Six contact fingers carry the 700 A of one circuit breaker pole and open it under faults of up to 100 kA; 240,000 are needed a year. Positions are in mm from the pivot axis, outward to the contact and forward, with the contacts just touching: three fingers share a 10 mm rod, a 15 mm wide tip sits 99 to 111 out at 10 forward, and a 15 mm wide braid joins at 10.2 back, ending 17 out. A 13 mm spring, 22 long when open, pushes each three back at 53 out from a seat 19 forward, and a stop 10.2 forward, beyond the pivot, holds them when open. After opening 14° they land on a flat buffer whose middle meets them 83.4 out and 19.1 forward; the fixed conductor starts 84 out and reaches 5 forward, and the arc plates start about 120 out.

Current, spring room and the arc's path shape this finger. It is blanked from 5 mm copper, so three fill the 15 mm tip, and silver plated. The shallowest place is just past the braid, 7.2 mm deep: 117 A / (5 x 7.2 mm) = 3.2 A/mm².

From there the arm runs 3 to 13 mm behind the pivot axis. That leaves the spring its 22 mm below the seat; an arm running straight out at tip height would fill that space. It then climbs ahead of the fixed conductor to the tip's seat.

Past the tip, a horn runs on to 124 mm and bends forward, away from the fixed contact, so the arc can leave the tip and run to the plates. The shoulder on the front edge is tilted by 14°, so it meets the buffer flat when open. A heel beyond the pivot rests on the stop and takes the spring's preload.

The part in CadQuery (millimetres):

```python
"""Finger. Its horn leads the arc off the tip and into the plates."""

import math

import cadquery as cq


def polar(radius, angle):
    a = math.radians(angle)
    return radius * math.cos(a), radius * math.sin(a)


COPPER = 5
PAD = 28
PAD_TOP = PAD + COPPER
AXLE = (-32, 28)
REACH = 105
TIP_T = 2.5
OPEN = 14
TIP_SEAT = PAD_TOP + 2 * TIP_T - AXLE[1]
ROD_D = 10
HEEL = 10.2
FINGER_BACK = -3
SHOULDER = (88, 18)  # on the fingers, where they open against a buffer

dx, dy = polar(10.5, -OPEN)

finger = (
    cq.Workplane("XY")
    .polyline([
        (-17, HEEL), (-17, 3), (-7, -HEEL), (20, -HEEL), (26, -13), (68.5, -13),
        (83.5, TIP_SEAT), (REACH + 8, TIP_SEAT), (124, 18), (124, 24), (118, 24),
        (108, SHOULDER[1]), SHOULDER, (SHOULDER[0] - dx, SHOULDER[1] - dy),
        (63.5, FINGER_BACK), (16, FINGER_BACK), (6, HEEL),
    ])
    .close()
    .extrude(COPPER / 2, both=True)
    .edges("|Z")
    .fillet(2.5)
    .faces(">Z")
    .workplane(origin=(0, 0, 0))
    .hole(ROD_D + 0.2)
)

result = finger
```
